- The inner skin of the drop gate at one end of a robot's crate tray; it keeps crates off the gate's tubes.
- Datum: the gate's middle, at the deck's surface.
- Gate frame, 25 mm square tube, on the outside: a top rail from 148 to 173 mm up, two middle posts centred at ±157.5 mm, two corner posts centred at ±509.5 mm.
- The gate swings outward about a pivot 3 mm above the deck, so the panel must clear the deck.
- Shut side gates begin at ±523.5 mm.
- Load: if everything slides in a hard stop downhill, crates push with up to 1.7 kN on the whole gate.
- Light enough to swing by hand; outdoors.
- 60 a year.

The posts and the rail are the strong part of this gate, so its skin can be thin: 1.5 mm mild steel, welded to them from the side.

It is 1,030 mm wide and 166 mm high. It starts 2 mm above the deck. At the top it stops 5 mm below the rail's upper edge, and at each end 7 mm inside the corner post's outer face. The rail and the corner posts thus keep a ledge for the weld.

Three windows of 228 × 94 mm save weight and let one see the load. They lie between the posts, with 87 mm of sheet left behind each middle post. Their upper corners have a 22 mm radius, the lower ones 2 mm.

The weak place is the 36 mm strip below each window. Hard crates that slide against it between two posts can bow it. I accept that for a light gate, but it needs a trial with full crates.

Laser cutting makes outline and windows in one pass.

The part in build123d (millimetres):

```python
"""End panel, drawn flat with y up; y = 0 lies 27 mm below the deck's surface."""

from build123d import *

BED_Z = 620
PANEL_T = 1.5
END_PANEL_Z = (649, 815)
WINDOW_R = 22
END_WINDOW = (228, 685, 779)
END_PITCH = 315
END_PANEL_X = 515


def outline(points, plane=Plane.XY):
    """A closed outline; a third number rounds that corner."""
    with BuildSketch(plane) as sketch:
        Polygon(*[p[:2] for p in points], align=None)
        for x, y, radius in (p for p in points if len(p) > 2):
            fillet(sketch.vertices().sort_by_distance((x, y))[0], radius)
    return sketch.sketch


def oblong(x0, x1, y0, y1, radius, plane=Plane.XY):
    return outline([(x0, y0, radius), (x1, y0, radius), (x1, y1, radius), (x0, y1, radius)], plane)


half = END_PANEL_X
edges = END_PANEL_Z
window = END_WINDOW
pitch = END_PITCH

width, low, high = window[0], window[1] - BED_Z, window[2] - BED_Z
with BuildPart() as part:
    extrude(oblong(-half, half, edges[0] - BED_Z, edges[1] - BED_Z, 2), PANEL_T)
    for x in (-pitch, 0, pitch):
        extrude(outline([(x - width / 2, low, 2), (x + width / 2, low, 2), (x + width / 2, high, WINDOW_R), (x - width / 2, high, WINDOW_R)]),
                PANEL_T, mode=Mode.SUBTRACT)

result = part.part
```
